An optical encoder reads a glass disc on the end of a motor shaft. Design the hub that holds the disc true.

Measure from the shaft's last shoulder toward the free end. The shaft is 4.99 mm across and 7 mm long, with a flat 0.4 mm deep and 3.4 mm long centred at 4.2. A magnet 4.95 mm across is glued to the shaft's end and reaches 8.5. Sensors behind it read its field to count turns, so the hub must not disturb that.

The disc is 19 mm outside, 8 mm in the bore and 1 mm thick. Its near face belongs at 7.5, and it is glued. Fixed posts round the hub leave a 20 mm circle.

Top speed is 6,000 rpm. The hub must come off again for service. One per motor, 6,000 a year.

The bore runs on past the shaft and surrounds the magnet. A steel hub would draw that field away from the sensors, so this one is aluminium. All its round faces share one axis, which makes it a turned part.

The 5 mm bore has 0.01 mm of play on the shaft, so the fit can put the hub only 0.005 mm off centre. A flange 14 mm across and 1 mm thick backs the glass and gives the glue a wide ring. A nose of 7.96 mm centres the 8 mm bore to within 0.02 mm and ends flush with the disc, 8.5 mm from the shoulder.

The body is 10 mm across. That leaves a 2.5 mm wall, about six turns of an M2 thread, for a set screw at 4.2 mm. It bears on the shaft's flat, so the hub cannot turn and still comes off cleanly.

The part in CadQuery (millimetres):

```python
"""Encoder hub. z runs from the shaft's shoulder to the rear."""

import cadquery as cq

EDGE = 0.3
ENCODER_SEAT_D = 5
ENCODER_HUB_Z = -69.5
SET_SCREW_Z = -73.7
ENCODER_HUB_D, ENCODER_HUB_L, DISC_SEAT_D, DISC_SEAT_T = 10, 7.5, 14, 1
CODE_BORE_D = 8
CODE_DISC_T = 1
HUB_NOSE_D = CODE_BORE_D - 0.04

bore, body, seat, nose = ENCODER_SEAT_D / 2, ENCODER_HUB_D / 2, DISC_SEAT_D / 2, HUB_NOSE_D / 2
end = ENCODER_HUB_L + CODE_DISC_T

hub = (
    cq.Workplane("XZ")
    .polyline([
        (bore + EDGE / 2, 0),
        (body - EDGE, 0),
        (body, EDGE),
        (body, ENCODER_HUB_L - DISC_SEAT_T),
        (seat, ENCODER_HUB_L - DISC_SEAT_T),
        (seat, ENCODER_HUB_L),
        (nose, ENCODER_HUB_L),
        (nose, end - EDGE),
        (nose - EDGE, end),
        (bore, end),
        (bore, EDGE / 2),
    ])
    .close()
    .revolve(360, (0, 0, 0), (0, 1, 0))
)

set_screw = (
    cq.Workplane("YZ", origin=(0, 0, ENCODER_HUB_Z - SET_SCREW_Z))
    .circle(2 / 2)
    .extrude(ENCODER_HUB_D)
)

result = hub.cut(set_screw)
```
